Behind a side window of a mulcher's engine bay run three V-belts, and this part keeps fingers and the silencer's heat off them. Take the crankshaft's axis and the engine's flat side face as datum. Two M8 tapped holes in that face lie 99 mm above the axis, 2 and 40 mm ahead of it. The belts run up to 54 mm out from the face. The highest one rises forward, from 59 mm above the axis to 206 mm at 302 mm ahead. The silencer's underside is 233 mm up, from 100 to 265 mm ahead, and its shell reaches 300 °C. The side panel's inner face is 149 mm out. The window's lower edge climbs from 125 mm high at 22 mm behind the axis to 181 mm at 302 mm ahead. The window is open, and reaches up to 251 mm at that front end and 277 mm farther back. 200 a year.

The shield has to pass between the belts and the silencer, and also close the strip of window below its own roof. One folded sheet does both: a sloping roof with a skirt along each side. At this volume, 2 mm DC01, laser-cut and folded, needs no tool of its own.

The roof rises from 124 to 224 mm above the axis. That leaves about 16 mm over the belt at the front end and about 21 mm under the silencer where they come closest. It is 145 mm wide and stops 4 mm short of the panel. The outer skirt deepens from 16 to 51 mm toward the front, so that its lower edge stays below the window's edge.

The inner skirt lies flat on the engine and takes both M8 bolts at its deep rear end, through 9 mm holes. The rest hangs forward from there, and the two skirts make it a channel that stiffens the long roof.

The shield alone doesn't keep fingers off. The belts run on past both ends of the roof, and a hand through the open window gets round the front end to the highest belt, only about 100 mm in from the panel's outside. So the side panel's designer is asked for a steel mesh over the window, with openings of at most 10 mm. It is no more than 2 mm thick, which leaves 2 mm between it and the outer skirt. It is spot-welded to the panel's inner face, with a lap of 10 mm along the window's lower, front and upper edges. At the rear edge it laps by only 2 mm, because a post stands against the panel 3 mm behind that edge.

The mesh is cut out only for the silencer's 42 mm outlet. The engine slides up to 12 mm either way to tension its belts, so the cut-out is a slot 66 mm long and 42 mm high, with its middle 178 mm ahead of the axis and 255 mm above it. The silencer's shell, 17 mm behind the slot, stops a hand there. The mulcher isn't to run without this mesh.

The part in CadQuery (millimetres):

```python
"""Belt shield. Keeps fingers, and the silencer's heat, off the belts behind the right window.
It needs the side panel's mesh in that window, which stops a hand from passing the roof's ends.

Drawn from the machine's origin, with x ahead, y to the left and z up: the crankshaft's axis is at x = 130, z = 213, and the engine's side face at y = -75."""

from math import hypot, sqrt
import cadquery as cq

CLEAR = {3: 3.2, 4: 4.5, 6: 6.6, 8: 9, 10: 11, 12: 13.5}
PTO_Y, SHIELD_Y, SHIELD, SHIELD_BOLTS = -75, -220, ((118, 337), (432, 437)), ((132, 312), (170, 312))
SKIN_T = 2
BEND_R = 2  # inside radius

(x0, z0), (x1, z1) = SHIELD
run, rise = x1 - x0, z1 - z0
length = hypot(run, rise)
outer = BEND_R + SKIN_T
drop = outer * length / run  # from the roof's top down to the flanges' bend lines
bend_length = length - outer * rise / run  # the bends stop at the flanges' upper ends

# Across the slope: local x is the machine's y, local y points out of the roof
slope = cq.Plane(origin=(x0, 0, z0), xDir=(0, 1, 0), normal=(run, 0, rise))
left, right = PTO_Y - outer, SHIELD_Y + outer
k = sqrt(0.5)

roof = (
    cq.Workplane(slope)
    .moveTo((left + right) / 2, -SKIN_T / 2)
    .rect(left - right, SKIN_T)
    .extrude(length)
)

bends = (
    cq.Workplane(slope)
    .moveTo(right, 0)
    .lineTo(left, 0)
    .threePointArc((left + outer * k, -outer + outer * k), (PTO_Y, -outer))
    .lineTo(PTO_Y - SKIN_T, -outer)
    .threePointArc((left + BEND_R * k, -outer + BEND_R * k), (left, -SKIN_T))
    .lineTo(right, -SKIN_T)
    .threePointArc((right - BEND_R * k, -outer + BEND_R * k), (SHIELD_Y + SKIN_T, -outer))
    .lineTo(SHIELD_Y, -outer)
    .threePointArc((right - outer * k, -outer + outer * k), (right, 0))
    .close()
    .extrude(bend_length)
)

bolted_flange = (
    cq.Workplane("XZ", origin=(0, PTO_Y, 0))
    .polyline([(x0, z0 - drop), (x1, z1 - drop), (x1, 421), (184, 300), (x0, 300)])
    .close()
    .pushPoints(SHIELD_BOLTS)
    .circle(CLEAR[8] / 2)
    .extrude(SKIN_T)
)

outer_flange = (
    cq.Workplane("XZ", origin=(0, SHIELD_Y + SKIN_T, 0))
    .polyline([(x0, z0 - drop), (x1, z1 - drop), (x1, 386), (180, 338), (x0, 321)])
    .close()
    .extrude(SKIN_T)
)

result = roof.union(bends).union(bolted_flange).union(outer_flange)
```
